- Job: one of two equal side plates of the knee that braces a gantry column against the plate carrying the beam.
- Datum: the column's inner face and the underside of the head plate, which meet at a right angle.
- Column: 160 mm wide steel tube, 8 mm wall.
- Nose plate: hangs from the head plate, 75 mm high; its near face is 225 mm from the column.
- A closing strip, 8 mm thick, lies between the two sides along their free edge.
- The outer faces of the two sides are 124 mm apart. Screw heads stand 10 mm outside them.
- Loads on the pair: 4 kN downward at the nose; in a crash, a buffer pushes the nose toward the column with 7 kN, 38 mm to one side of the middle between the two plates.
- Indoors, coolant mist.
- 64 a year.

The plate joins three faces that are already fixed, so it is a flat piece of 8 mm S235, laser-cut and welded in. It needs no holes or bends.

The top edge is 225 mm long and the nose end 75 mm high, to match their neighbours. I run the plate 600 mm down the column. The downward load makes 4 kN x 0.225 m = 0.9 kNm, which over that length is a pull of only 1.5 kN at the ends of the seams.

In a crash, the buffer pushes 38 mm off the middle, and the plates' own middles are 116 mm apart. The nearer plate so takes 7 kN x (58 + 38) / 116 = 5.8 kN, through a section of 8 x 75 mm at the nose: 9.7 MPa. Thickness is therefore a matter of sound welding, not strength.

The free edge is one straight slope, so the closing strip stays flat. At the bottom the plate ends in a 10 mm land instead of a point, which would burn away under the arc.

CAD program (build123d, mm):

```python
"""Knee side, drawn flat: y = 0 is the head plate's underside, with y upward; x = 0 is the column's centre line, 80 from its inner face."""

from functools import cache
from build123d import *

WEB = 8
COLUMN = (160, 160, 8, 12)
FACE = COLUMN[0] / 2
NOSE_X = -305
NOSE_H = 75
KNEE_H = 600
KNEE_LAND = 10


def outline(points, radius=0):
    with BuildSketch() as shape:
        Polygon(*points, align=None)
        if radius:
            fillet(shape.vertices(), radius)
    return shape.sketch


@cache
def make_knee_side():
    with BuildPart() as part:
        extrude(outline([(NOSE_X, 0), (NOSE_X, -NOSE_H), (-FACE - KNEE_LAND, -KNEE_H), (-FACE, -KNEE_H), (-FACE, 0)]), WEB)
    return part.part


result = make_knee_side()
```
